Design the piece that closes the underside of a drone's front arm and also reaches the ground there. From the hinge axis, x runs to the motor; heights are below the arm's top face; all in mm.

- Arm: 10 wide, with a 10.2 round root and a 19.5 round motor pod at x 84, 17.5 inside. Its open edge is 6 down at the root, 9 down beyond x 10.
- Hinge post: 5.4 diameter, on a fixed shelf 7.1 down that the arm's root turns over.
- Screws: two, 1.7 with 3.2 heads, at x 28 and 67; the arm's bosses end 7.5 down.
- Plunger and spring on the centreline, x 4 to 21.5, underside 4.7 down; they must not drop out.
- Lamp lens at x 51, 15 x 3.8, narrowing to 11.4 long at its +y edge.
- A peg on the arm, 7.4 x 3.2, at x 86, y -7.3, reaches 14.5 down.
- Ground: 49.7 down.

A touchdown puts 5 N on the ground end, from any side. Outdoor use, 100,000 a year.

One ABS moulding does both jobs: a 1 mm plate that follows the arm's stepped underside, and a leg that grows from it beside the motor.

The leg tapers from 10 x 5.8 mm to 5 x 3 mm at the ground. Its upper part is hollow, with walls that grow from 1.2 mm at the hollow's foot to 2.1 mm in the collar under the plate, which avoids a thick, sinking root. The lowest 16 mm are solid, up to 4.3 mm thick, and may sink a little. The arm's peg enters this hollow with 0.1 mm of play, so side loads pass into the arm and not only into the thin plate. With 5 N sideways at the tip, the top of the leg sees 5 x 36 / 43 = 4.2 MPa. The root of the arm's peg is the weakest section: it sees about 5 x 41 / 12 = 17 MPa, under half of the 40 MPa or so at which ABS yields.

A 1 mm rib stands up under the plunger and spring and ends 0.1 mm below the plunger. Four small pegs centre the plate inside the motor pod. The screw heads sink 1.5 mm into wells, with bosses behind that meet those of the arm. The lamp's window and the post's hole go straight through, so no slide is needed.

CAD program (CadQuery, mm):

```python
"""Front left cover."""

import math
import cadquery as cq

WALL, THIN, RIB = 1.2, 1.0, 1.0
DRAFT = 1.0
PIN_DRAFT = 0.6
WALL_R = 0.6
RIB_R = 0.3
CLEAR_D = 1.9
SINK_D = 3.6
TOP, LENGTH, WIDTH = 49.7, 84, 10
ARM_H, ROOT_H, ROOT_R = 10, 7, 5.1
ARM_RAMP = 6.3
POD_D = 19.5
POST_D = 5.4
POST_PLAY = 0.2
RING_R = 4.2
DETENT_Z = -3.2
PLUNGER_END = 12
SPRING_L = 9.5
TROUGH_HALF = 1.6
COVER_SCREWS, ARM_LAMP_BACK = (28, -17), 33  # from the pivot, and back from the motor
LEG_TOP, LEG_TIP = (2, -7.3, 10, 5.8), (3.8, -6.6, 5, 3)  # centre from the motor, length, width
LEG_COLLAR_H = 3.5
LEG_CORE_H = 20
LAMP_L = 15
LAMP_H = 3.8


def tan(angle):
    return math.tan(math.radians(angle))


def polar(radius, angle, centre=(0, 0)):
    return centre[0] + radius * math.cos(math.radians(angle)), centre[1] + radius * math.sin(math.radians(angle))


def both(half):
    """A whole outline from its +x half."""
    return [*half, *((-x, y) for x, y in reversed(half))]


def rect(x, y, length, width, corner=0):
    """Corners of a rectangle about (x, y), cut off at 45 degrees if corner is given."""
    a, b = length / 2, width / 2
    half = [(a - corner, -b), (a, corner - b), (a, b - corner), (a - corner, b)] if corner else [(a, -b), (a, b)]
    return [(x + u, y + v) for u, v in both(half)]


def inset(points, by):
    """The outline with every edge moved inward."""
    edges = list(zip(points, [*points[1:], points[0]]))
    way = math.copysign(1, sum(a[0] * b[1] - b[0] * a[1] for a, b in edges))
    normals = [(way * (a[1] - b[1]) / math.dist(a, b), way * (b[0] - a[0]) / math.dist(a, b)) for a, b in edges]
    before = [normals[-1], *normals[:-1]]
    reach = [by / (1 + m[0] * n[0] + m[1] * n[1]) for m, n in zip(before, normals)]
    return [(x + k * (m[0] + n[0]), y + k * (m[1] + n[1])) for (x, y), m, n, k in zip(points, before, normals, reach)]


def stack(*levels):
    """A flat-faced solid through outlines, each given as (points, z)."""
    rings = [[cq.Vector(x, y, z) for x, y in points] for points, z in levels]
    sides = [[a[k - 1], a[k], b[k], b[k - 1]] for a, b in zip(rings, rings[1:]) for k in range(len(a))]
    faces = [
        cq.Face.makeFromWires(cq.Wire.makePolygon(corners, close=True))
        for corners in (rings[0], rings[-1], *sides)
    ]
    return cq.Workplane(obj=cq.Solid.makeSolid(cq.Shell.makeShell(faces)))


def along_y(points, reach=100):
    """An (x, z) outline drawn right through."""
    return cq.Workplane("XZ").polyline(points).close().extrude(reach, both=True)


def arm_underside(rise):
    """The (x, z) line of the arm's stepped underside, lifted by rise."""
    knee = ARM_RAMP + 0.45 * rise
    return [(-40, rise - ROOT_H), (knee, rise - ROOT_H), (knee + ARM_H - ROOT_H, rise - ARM_H), (140, rise - ARM_H)]


def leg_plan(size):
    return rect(LENGTH + size[0], size[1], size[2], size[3], size[3] / 5)


def leg_hollow(size):
    return rect(LENGTH + size[0], size[1], size[2] - 2 * WALL, size[3] - 2 * WALL)


def leg_core():
    share = LEG_CORE_H / (TOP - ARM_H - LEG_COLLAR_H)
    tip = [a + (b - a) * share for a, b in zip(LEG_TOP, LEG_TIP)]
    core = stack((leg_hollow(tip), -ARM_H - LEG_COLLAR_H - LEG_CORE_H), (leg_hollow(LEG_TOP), THIN - ARM_H + 0.5))
    return core.edges("not >Z").fillet(WALL_R)


def screw_well(mouth, seat, end):
    """The well of a screw's head down to its seat, and the hole of its shank."""
    head_r, shank_r = (SINK_D - 0.2) / 2, (CLEAR_D - 0.1) / 2
    profile = [
        (0, mouth),
        (head_r + (seat - mouth) * tan(DRAFT), mouth),
        (head_r, seat),
        (shank_r + (end - seat) * tan(PIN_DRAFT), seat),
        (shank_r, end),
        (0, end),
    ]
    return cq.Workplane("XZ").polyline(profile).close().revolve(360, (0, 0, 0), (0, 1, 0))


rim, motor = THIN - ARM_H, (LENGTH, 0)
screws = [(x % LENGTH, 0) for x in COVER_SCREWS]

# The stepped plate
cover = (
    cq.Workplane("XY", origin=(0, 0, -ARM_H - 1))
    .center(LENGTH / 2, 0)
    .rect(LENGTH, WIDTH)
    .extrude(ARM_H + 1)
    .union(cq.Workplane("XY", origin=(0, 0, -ARM_H - 1)).circle(ROOT_R).extrude(ARM_H + 1))
    .union(cq.Workplane("XY", origin=(*motor, -ARM_H - 1)).circle(POD_D / 2).extrude(ARM_H + 1))
    .intersect(along_y([*arm_underside(0), *reversed(arm_underside(THIN))]))
)

# The hollow leg and its collar
collar = -ARM_H - LEG_COLLAR_H
top_plan = leg_plan(LEG_TOP)
cover = (
    cover
    .union(stack((inset(top_plan, -0.5), rim), (inset(top_plan, (rim - collar) * tan(DRAFT) - 0.5), collar)))
    .union(stack((leg_plan(LEG_TIP), -TOP), (top_plan, collar)))
    .cut(leg_core())
)

# A rib that carries the detent, pegs that centre the cover in the pod, screw wells and the lamp's window
start, end = RING_R, PLUNGER_END + SPRING_L - 0.5
rib_h = DETENT_Z - TROUGH_HALF - (rim - 0.1)
spread = 2 * rib_h * tan(PIN_DRAFT)
rib = (
    cq.Workplane("XY", origin=((start + end) / 2, 0, rim - 0.1))
    .rect(end - start + spread, RIB + spread)
    .extrude(rib_h, taper=PIN_DRAFT)
    .intersect(along_y([*arm_underside(THIN / 2), (140, 0), (-40, 0)]))
)
pegs = (
    cq.Workplane("XY", origin=(0, 0, rim))
    .pushPoints([polar(POD_D / 2 - THIN - 0.85, angle, motor) for angle in (0, 70, 130, -130)])
    .circle(1.4 / 2)
    .extrude(1.5)
)
boss_r = (SINK_D + 1.9) / 2
bosses = cq.Workplane("XY", origin=(0, 0, rim)).pushPoints(screws).circle(boss_r).extrude(1.5)
cover = (
    cover.union(rib)
    .union(pegs)
    .union(bosses)
    .edges("%CIRCLE")
    .filter(lambda e: abs(e.radius() - boss_r) < 0.01 and abs(e.Center().z - rim) < 0.01)
    .fillet(RIB_R)
)

well = screw_well(-ARM_H - 1, 1.5 - ARM_H, THIN + 1.5 - ARM_H)
for x, y in screws:
    cover = cover.cut(well.translate((x, y, 0)))

lamp_outline = both([(LAMP_L / 2, -LAMP_H / 2), (LAMP_L / 2 - 1.8, LAMP_H / 2)])
window = (
    cq.Workplane("XY", origin=(LENGTH - ARM_LAMP_BACK, 0, -ARM_H - 1))
    .polyline(inset(lamp_outline, -0.1))
    .close()
    .extrude(THIN + 1.1)
)
post = cq.Workplane("XY", origin=(0, 0, -ARM_H)).circle((POST_D + POST_PLAY) / 2).extrude(ARM_H)

result = cover.cut(window).cut(post)
```
